A robot's turning frame needs a hard stop at the end of its travel. A pin hangs from a lug on the frame and strikes a swinging dog on the base.

Heights are measured down from the lug's underside:
- The lug has a blind bore, 36 mm across and 55 mm deep, open downward.
- An M8 set screw enters the bore from the side, 12 mm from its closed end. Its tip stops 15 mm from the bore's axis.
- The dog's flank stands from 40 to 59 mm below the lug. Ribs and floor start at 59 mm and must not be touched.
- At quarter speed a buffer behind the dog takes the blow.
- At full speed 2.1 kJ arrives, or 2.8 kJ with the heaviest load at full stretch. The pin may bend, but must not break off, and is then replaced from below. For that the frame is turned until the pin stands over the pocket of one of the base's front feet, where the room reaches 176 mm below the lug.
- Damp indoor air.
- Needed: 50 a year.

The full-speed blow decides the pin: it has to absorb energy by bending, so it must be tough and not hardened. Plain C45 at about 470 N/mm² bends at 35.9³ / 6 × 470 = 3.6 kN m. Folding by 33°, or 0.58 rad, takes 2.1 kJ, and 2.8 kJ needs about 45°; both are to be tested.

The diameter is 35.9 mm, which slides into the 36 mm bore by hand. The length is 110 mm: 55 in the lug and 55 below it. That covers 15 mm of the dog's flank and stays 4 mm off the floor.

A groove with a 30 mm floor receives the set screw's tip. It is 10 mm wide for an M8 screw, so the pin needn't be aligned along its length or turned to any angle. The groove lies deep in the lug, away from the bend. It is a plain turned part with 1 mm chamfers, zinc plated against rust.

The model, in CadQuery:

```python
"""Stop pin. z = 0 is its upper end, at the bore's closed end, and z runs down; the lug's underside is at z = 55."""

import cadquery as cq

STOP_PIN = (36, 110)
STOP_PLAY = 0.1
STOP_GROOVE = (30, 10, 12)
EDGE = 1


def stop_pin_groove():
    """Its floor's diameter, and where it starts and ends."""
    floor, width, middle = STOP_GROOVE
    return floor, middle - width / 2, middle + width / 2


d, (floor, start, end) = STOP_PIN[0] - STOP_PLAY, stop_pin_groove()

groove = (
    cq.Workplane("XY", origin=(0, 0, start))
    .circle(d)
    .circle(floor / 2)
    .extrude(end - start)
)

pin = (
    cq.Workplane("XY")
    .circle(d / 2)
    .extrude(STOP_PIN[1])
    .faces("<Z or >Z")
    .edges()
    .chamfer(EDGE)
    .cut(groove)
)

result = pin
```
